- Draws reagent from a 1 l laboratory bottle into a pump hose.
- Datum: the top of the bottle's cap. The bottle's inside floor is 224 mm below it, and the inside is 95 mm wide.
- Port: a 2.42 mm hole through the plastic cap, in the middle, which holds the part by its own squeeze.
- A wire carrying hoop stands 5 mm beside the axis, and its crown is 69 mm above the cap. The hose has to leave above it.
- Hose: silicone, 1.6 mm bore.
- No more than 40 ml may stay in the bottle.
- Watery reagents; taken out and rinsed at each change of bottle.
- 25 a year.

It is a straight length of tube, so the work lies in where it ends. The foot stops 4 mm above the bottle's floor. That leaves π/4 × 95² × 4 = 28 ml, inside the 40 ml allowed, and the floor cannot close the mouth. The top is 74 mm above the cap, just over the hoop's crown, so the hose is pushed on and led away without rubbing on the wire. Together that makes 294 mm.

An outside diameter of 2.5 mm is 0.08 over the port, which holds it in the plastic. It also stretches the hose enough to seal. The wall is 0.3 mm, and the 1.9 mm bore is wider than the hose, so the lance does not throttle the pump.

316 stands the reagents and the rinsing. The tube is cut to length, deburred and passivated.

The model, in FreeCAD:

```python
"""Suction lance, upright with its foot on z = 0; the top of the bottle's cap is at z = 220. BOTTLE_Z and LANCE_TOP are heights above the bench."""

import FreeCAD as App
import Part
from FreeCAD import Vector

BOTTLE_Z = 121
LANCE_WALL = 0.3
LANCE_D = 2.5
LANCE_TOP = 423

d = LANCE_D
wall = LANCE_WALL
length = LANCE_TOP - BOTTLE_Z - 8

outer = Part.makeCylinder(d / 2, length)
bore = Part.makeCylinder(d / 2 - wall, length)

result = outer.cut(bore)
Part.show(result)
```
